- Closes a greased gear case on a robot's drive wheel and carries the axle's outer bearing. Datum: axle axis, z outward from the motor's face, x to the rear.
- Case: open face at z 21. Its outline wraps circles of radius 29 at x 0 and radius 21 at x −34; its wall is 2.5 thick at the face.
- Screws: 2.9 mm thread-forming, at 22.5/±20 and −50.5/±16.5 (x/y).
- Bearing 608, 22 × 7, on the 8 mm axle; its inner ring starts at z 21.
- The inner bearing sits in the case, so both seats must line up.
- Wheel: its nose, 12 across, meets the bearing's inner ring at z 28. Its ribs turn from z 34 outward, and its rim has an inside radius of 41.
- Load: 250 N on this bearing, when one wheel carries the whole robot.
- Hair and dust outside. 40,000 a year.

Alignment decides this lid, since screws in clearance holes cannot centre a bearing. A spigot 2 mm deep fits inside the case's wall with 0.04 mm of play all round and does the centring.

The lid is moulded in glass-filled nylon. One half of the mould forms both the spigot and the bearing seat, so their positions do not depend on how the halves meet. The seat is 21.9 mm across for a light press. At 250 N it sees 250 / (22 × 7) = 1.6 MPa.

A boss, 2.5 mm thick round the seat, rises to z 30 and stays 4 mm clear of the wheel's ribs. Its inward lip leaves a 17 mm hole and stops the outer ring from moving outward. The plate is 2.5 mm thick, with ears round the four screws.

CAD program (build123d, mm):

```python
"""Gear lid."""

import math
from build123d import *

WALL = 3
THIN = 2.5
RIB = 1.8
ROOT = 1
ROOT_SINK = 0.01
SMALL, MEDIUM, LARGE = 2.2, 2.9, 4.2
CLEAR = {SMALL: 2.6, MEDIUM: 3.3, LARGE: 4.7}
BOSS = {SMALL: 5, MEDIUM: 6.2, LARGE: 8.6}
MODULE = 1
PINION_TEETH = 20
GEAR_TEETH = 48
CASE_H = 21
CASE_GEAR_R = 29
CASE_MOTOR_R = 21
BEARING_608 = (8, 12.5, 22, 7)
SEAT_PRESS = 0.1
WHEEL_CENTRES = MODULE * (PINION_TEETH + GEAR_TEETH) / 2
SIDES = (1, -1)


def polar(r, degrees):
    return r * math.cos(math.radians(degrees)), r * math.sin(math.radians(degrees))


LID_SCREWS = [Pos(x, s * y, CASE_H) for x, y in ((22.5, 20), (-50.5, 16.5)) for s in SIDES]


def outline(points):
    """A face through (x, y) or (x, y, corner radius)."""
    corners = []
    for a, b, c in zip([points[-1], *points], points, [*points[1:], points[0]]):
        here = Vector(b[:2])
        if len(b) < 3 or b[2] <= 0:
            corners.append([here])
            continue
        u, v = (Vector(a[:2]) - here).normalized(), (Vector(c[:2]) - here).normalized()
        half = math.radians(u.get_angle(v)) / 2
        reach = b[2] / math.tan(half)
        corners.append([here + u * reach, here + (u + v).normalized() * (b[2] / math.sin(half) - b[2]), here + v * reach])
    edges = []
    for this, following in zip(corners, [*corners[1:], corners[0]]):
        edges += [Edge.make_three_point_arc(*this)] if len(this) == 3 else []
        edges += [Edge.make_line(this[-1], following[0])] if (this[-1] - following[0]).length > 1e-6 else []
    return Face(Wire(edges))


def profile(points):
    return Plane.XZ * outline(points)


def turned(points):
    return Solid.revolve(profile(points), 360, Axis.Z)


def flank(top, foot, side, radius=ROOT):
    """One side of a wall's section, from its top down into the face that it stands on, with a radius at the root toward that side."""
    (x, z), into = foot, math.copysign(ROOT_SINK, foot[1] - top[1])
    toe = x + side * (radius + 0.05)
    return [top, (x, z + into, radius), (toe, z + into), (toe, z + 30 * into)]


def stud(line):
    """Turned from a line that is closed along the axis."""
    return turned([(0, line[0][1]), *line, (0, line[-1][1])])


def holes(places, d, reach=WALL + 1):
    """Cuts holes that run this far to both sides of each place."""
    with Locations(*places):
        Cylinder(d / 2, 2 * reach, mode=Mode.SUBTRACT)


def hull(circles):
    """The outline round circles (x, radius) that lie along x."""
    lean = [math.degrees(math.acos((a[1] - b[1]) / (b[0] - a[0]))) for a, b in zip(circles, circles[1:])]
    on = lambda c, angle: Vector(c[0], 0) + Vector(polar(c[1], angle))
    edges = [Edge.make_three_point_arc(on(circles[0], lean[0]), on(circles[0], 180), on(circles[0], -lean[0]))]
    edges.append(Edge.make_three_point_arc(on(circles[-1], lean[-1]), on(circles[-1], 0), on(circles[-1], -lean[-1])))
    for s in SIDES:
        edges += [Edge.make_line(on(a, s * t), on(b, s * t)) for a, b, t in zip(circles, circles[1:], lean)]
        edges += [Edge.make_three_point_arc(on(c, s * t), on(c, s * (t + u) / 2), on(c, s * u)) for c, t, u in zip(circles[1:], lean, lean[1:])]
    return Wire(edges)


CHAMBER = [(-WHEEL_CENTRES, CASE_MOTOR_R), (0, CASE_GEAR_R)]

seat, width = BEARING_608[2] / 2 - SEAT_PRESS / 2, BEARING_608[3]
with BuildPart() as lid:
    with BuildSketch(Plane.XY.offset(CASE_H)):
        add(Face(hull(CHAMBER)))
        with Locations(*[(p.position.X, p.position.Y) for p in LID_SCREWS]):
            Circle(BOSS[MEDIUM] / 2 + 0.5)
    extrude(amount=THIN)
    steps = [(CASE_H, 0.04), (CASE_H - 1.5, 0.07), (CASE_H - 2, 0.5)]  # the spigot fits the chamber, and so lines up the two bearings
    add(Solid.make_loft([Pos(0, 0, z) * hull([(x, r - THIN - play) for x, r in CHAMBER]) for z, play in steps], ruled=True))
    with BuildSketch(Plane.XY.offset(CASE_H)):
        add(Face(hull([(x, r - THIN - RIB) for x, r in CHAMBER])))
    extrude(amount=-2, mode=Mode.SUBTRACT)
    add(stud(flank((seat + THIN, CASE_H + width + 2, 1.5), (seat + THIN + 0.15, CASE_H + THIN), 1, THIN / 2)))
    revolve(profile([(0, CASE_H), (seat + 0.4, CASE_H), (seat, CASE_H + 0.4), (seat, CASE_H + width), (8.5, CASE_H + width), (8.5, 2 * CASE_H), (0, 2 * CASE_H)]), Axis.Z, mode=Mode.SUBTRACT)
    holes(LID_SCREWS, CLEAR[MEDIUM], THIN)

result = lid.part
```
